- Turns the rear axle of a toy solar car.
- Datum: the outer face of the axle's 4 mm collar, which the gear is pressed against.
- Seat: 2.4 mm, knurled to 2.5 mm, 3.1 mm long. The gear reaches it from the axle's end, over the wheel's seat, which is 2 mm, knurled to 2.1 mm.
- Pinion: 13 teeth, module 0.5, 20 degrees, profile shift +0.3, at 16.1 mm centres, lying 0.1 to 4.6 mm outward of the datum.
- Fixed motor stops reach to 0.2 mm inward of the datum, relieved to 3.1 mm radius round the axle at their outer face. The axle drifts 0.3 mm either way.
- The axle is 21.5 mm above the ground; 6 mm grit must pass below.
- Ratio 3.9 to 1; 4.2 mN m at stall; dry and dusty.
- 20,000 a year, pressed on at a bench.

The ratio asks for 51 teeth. With a shift of -0.3 to suit the pinion, the gear is 26.2 mm across and clears the ground by 8.4 mm. It is acetal, which runs dry, moulded with its teeth.

The teeth are 1.5 mm wide. They cannot start at the collar: with 0.3 mm of drift they would rub the motor stops. A hub 0.8 mm long holds them off, and at 5.6 mm diameter it enters the relief round the axle. The same hub stands on the other face, so the bench worker can fit the gear either way round.

The bore is 2.5 mm with three pointed ribs on a 2.3 mm circle. The ribs crush on the knurl and spare the hub's 1.55 mm wall. Both ends have a lead-in, and 0.5 mm fillets join hubs and disc.

The model, in CadQuery:

```python
"""Axle gear."""

from math import acos, cos, degrees, radians, sin, tan
import cadquery as cq

LEAD_IN = 0.3
GEAR_SEAT_D = 2.4  # larger than the wheel's knurl, so that the gear passes that freely
BORE_OVER = 0.1  # a ribbed bore over its shaft, as much as a knurl's crests stand up
CRUSH_RIBS, CRUSH_TIP, CRUSH_FLANK = 3, 0.1, 20  # pointed ribs, which a thumb crushes with 20 to 45 N
KNURL_SQUEEZE = 0.1
MODULE, PRESSURE_ANGLE = 0.5, 20
GEAR_TEETH = 51
SHIFT = 0.3  # plus on the pinion, minus on the gear
TOOTH_THINNING, ROOT_ROUND = 0.03, 0.15
GEAR_W = 1.5
GEAR_HUB_D, GEAR_HUB_L = 5.6, 0.8  # alike on both faces, so that the gear fits either way round
GEAR_L = GEAR_W + 2 * GEAR_HUB_L


def polar(r, angle):
    return r * cos(radians(angle)), r * sin(radians(angle))


def press_bore(shaft_d, squeeze, length):
    """A bore that guides its shaft and grips it by pointed ribs, with a lead-in at each open end."""
    mouth, grip = shaft_d / 2 + LEAD_IN, (shaft_d - squeeze) / 2
    rib = [(grip + rise, CRUSH_TIP / 2 + rise * tan(radians(CRUSH_FLANK))) for rise in (-CRUSH_TIP / 2, LEAD_IN)]
    wedge = cq.Workplane("XY").polyline([(x, -y) for x, y in rib] + rib[::-1]).close().extrude(length)
    bore = cq.Workplane("XY").circle((shaft_d + BORE_OVER) / 2).extrude(length)
    for k in range(CRUSH_RIBS):
        bore = bore.cut(wedge.rotate((0, 0, 0), (0, 0, 1), k * 360 / CRUSH_RIBS))
    bore = bore.union(cq.Workplane("XY").circle(grip).extrude(length))
    for z, direction in ((0, 1), (length, -1)):
        cone = cq.Solid.makeCone(
            mouth, mouth - 2 * LEAD_IN, 2 * LEAD_IN, cq.Vector(0, 0, z), cq.Vector(0, 0, direction)
        )
        bore = bore.union(cq.Workplane(obj=cone))
    return bore


def gear_outline(teeth, shift):
    """Involute spur teeth, with one tooth on +X."""
    pitch = MODULE * teeth / 2
    base = pitch * cos(radians(PRESSURE_ANGLE))
    tip, root = pitch + MODULE * (1 + shift), pitch - MODULE * (1.25 - shift)
    thickness = MODULE * (radians(90) + 2 * shift * tan(radians(PRESSURE_ANGLE))) - TOOTH_THINNING

    def half_angle(r):
        involute = lambda radius: tan(acos(base / radius)) - acos(base / radius)
        return degrees(thickness / 2 / pitch + involute(pitch) - involute(max(r, base)))

    foot = root + ROOT_ROUND
    radii = [foot + (tip - foot) * k / 4 for k in range(5)]
    outline = cq.Workplane("XY").moveTo(*polar(foot, -half_angle(foot)))
    for tooth in range(teeth):
        at, following = tooth * 360 / teeth, (tooth + 1) * 360 / teeth
        outline = (
            outline.spline([polar(r, at - half_angle(r)) for r in radii[1:]], includeCurrent=True)
            .threePointArc(polar(tip, at), polar(tip, at + half_angle(tip)))
            .spline([polar(r, at + half_angle(r)) for r in radii[-2::-1]], includeCurrent=True)
            .threePointArc(polar(root, (at + following) / 2), polar(foot, following - half_angle(foot)))
        )
    return outline.close()


gear = (
    gear_outline(GEAR_TEETH, -SHIFT)
    .extrude(GEAR_W)
    .translate((0, 0, GEAR_HUB_L))
    .union(cq.Workplane("XY").circle(GEAR_HUB_D / 2).extrude(GEAR_L))
    .edges(cq.selectors.BoxSelector((-1, -1, LEAD_IN), (1, 1, GEAR_L - LEAD_IN)))
    .fillet(GEAR_W / 3)
    .cut(press_bore(GEAR_SEAT_D, KNURL_SQUEEZE, GEAR_L))
)

result = gear
```
